Inside a pipe robot's hull, an 80 x 100 mm circuit board lies face up in a hatch and needs a support along each of its two long sides, 80 supports a year. Measured across from the board's centre line and down from the hull's ledge, the board's underside lies 4 mm down, with 3.2 mm holes 36 mm out and 32 mm either side of the middle; the ledge has M4 threads, 6.5 mm deep in use, 47.7 mm out at the same two stations, and runs from 43 mm out to the hull wall at 53. Screws for the board come from above and those for the ledge from below, motors pass 15 mm below the ledge and a drive chain 10.7 mm below it, from 44.5 to 51 mm out, and the load is only the board's weight with vibration from driving and milling.

The support has to reach from a ledge beside the board to a point under it, so its section is a step. A foot 9.3 mm wide bears on the ledge, and a 3 mm shelf runs inward beneath the board. I mill it from 6061 flat bar in two set-ups, pads first. It stays dry, so it needs no coat.

The foot is 9.5 mm deep. An M4 x 16 countersunk screw then lies flush below and enters the ledge by 6.5 mm, and 5.5 mm remain above the motors. Above the chain, which runs right under the foot, only 1.2 mm remain, so the foot can't be deeper by much and no screw head may stand proud. Its outer edge stops 0.2 mm short of the hull wall.

Two 6 mm pads rise 2.5 mm above the shelf, so the board touches nothing else. They are tapped M3 right through, which gives 5.5 mm of thread. The rail is symmetrical about its middle, so the same piece turned round serves the other side.

The part in CadQuery (millimetres):

```python
"""Board rail. x runs out from the board's centre line, y along the rail from its middle, z up from the ground under the wheels; the ledge lies at z = 106."""

import cadquery as cq

SIDES = (-1, 1)
CLEARANCE = {2: 2.4, 3: 3.4, 4: 4.5, 5: 5.5, 6: 6.6, 8: 9}


def countersunk(body, points, d):
    """For ISO 10642 heads."""
    return body.faces("<Z").workplane(origin=(0, 0, 0)).pushPoints(points).cskHole(CLEARANCE[d], 2.24 * d, 90)


HULL_INSIDE = 53
LEDGE_Z = 106
HATCH_X = 43
FOOT_X, FOOT_EDGE, FOOT_Z = 47.7, HULL_INSIDE - 0.2, 96.5  # screws, edge and underside of what hangs under the hull's ledges
BODY_BOARD_Z = 102
BODY_BOARD_HOLES = [(a * 36, b * 32) for a in SIDES for b in SIDES]

pads, half = BODY_BOARD_HOLES[2:], 38
rail = (
    cq.Workplane("XZ")
    .polyline([(31, FOOT_Z), (FOOT_EDGE, FOOT_Z), (FOOT_EDGE, LEDGE_Z), (HATCH_X + 0.5, LEDGE_Z), (HATCH_X + 0.5, FOOT_Z + 3), (31, FOOT_Z + 3)])
    .close()
    .extrude(half, both=True)
)
rail = rail.union(
    cq.Workplane("XY", origin=(0, 0, FOOT_Z)).pushPoints(pads).circle(6 / 2).extrude(BODY_BOARD_Z - FOOT_Z)
)
rail = rail.faces("<Z").workplane(origin=(0, 0, 0)).pushPoints(pads).hole(3)  # M3
rail = countersunk(rail, [(FOOT_X, v) for u, v in pads], 4)

result = rail
```
